- A ball rolls on this plate while a robot tilts it from below.
- Datum: centre of the underside.
- Three round joint seats, 13 mm across with flat tops, sit underneath at radius 98.7 mm, at −90°, 30° and 150°. Their tops lie 1 mm above the underside's plane.
- A camera on the centre axis watches the ball through the plate, out to the rim.
- The ball is 40 mm across and weighs 2.7 g; other loads reach 50 g, anywhere.
- It needs a rolling surface at least 200 mm across, with nothing on top to disturb the ball.
- Students must be able to see where the middle is.
- Three motors reverse the plate within 0.2 s, so weight counts.
- 500 a year, plus spares.

Since the camera looks through it, the plate is clear acrylic, 3 mm thick. A laser cuts the round outline and leaves a clear edge.

The diameter is 225 mm. The seats' pockets reach 98.7 + 6.6 = 105.3 mm from the centre, which leaves 7.2 mm of material outside them. The sheet weighs about 119 cm³ × 1.19 g/cm³ = 142 g.

The top stays unbroken. Three milled pockets underneath, 13.2 mm wide and 1 mm deep, locate the seats with 0.1 mm all round for adhesive and leave 2 mm of acrylic above them.

The middle is marked by three arcs on a 36 mm circle, one toward each seat. They are engraved 0.3 mm deep in the underside, so the ball never rolls over them, and at 0.3 mm wide they hide next to nothing from the camera.

The part in OpenSCAD (millimetres):

```openscad
// Plate.

$fn = 96;

ARMS = [-90, 30, 150];  // front, right, left
SHOULDER_U = 98.7;
PLATE_D = 225;
PLATE_T = 3;
// three arcs round the centre, one toward each arm
TARGET_D = 36;
TARGET_ARC = 34;
ENGRAVED = 0.3;
SEAT_D = 13;
SEAT_SUNK = 1;
SEAT_POCKET_D = SEAT_D + 0.2;
eps = 0.01;

function polar(r, angle) = r * [cos(angle), sin(angle)];

module at_arms() {
    for (angle = ARMS)
        rotate([0, 0, angle])
            children();
}

// An arc-shaped slot with round ends, centred on +x.
module slot_arc(r, arc, width) {
    half = arc / 2;
    polygon(concat(
        [for (i = [0 : 34]) polar(r + width / 2, -half + arc * i / 34)],
        [for (a = [15 : 15 : 165]) polar(r, half) + polar(width / 2, half + a)],
        [for (i = [0 : 34]) polar(r - width / 2, half - arc * i / 34)],
        [for (a = [195 : 15 : 345]) polar(r, -half) + polar(width / 2, -half + a)]
    ));
}

module plate() {
    difference() {
        cylinder(d = PLATE_D, h = PLATE_T, $fn = 360);

        at_arms()
            translate([SHOULDER_U, 0, -eps])
                cylinder(d = SEAT_POCKET_D, h = SEAT_SUNK + eps);

        // the target's arcs, engraved underneath
        at_arms()
            translate([0, 0, -eps])
                linear_extrude(height = ENGRAVED + eps)
                    slot_arc(TARGET_D / 2, TARGET_ARC, ENGRAVED);
    }
}

plate();
```
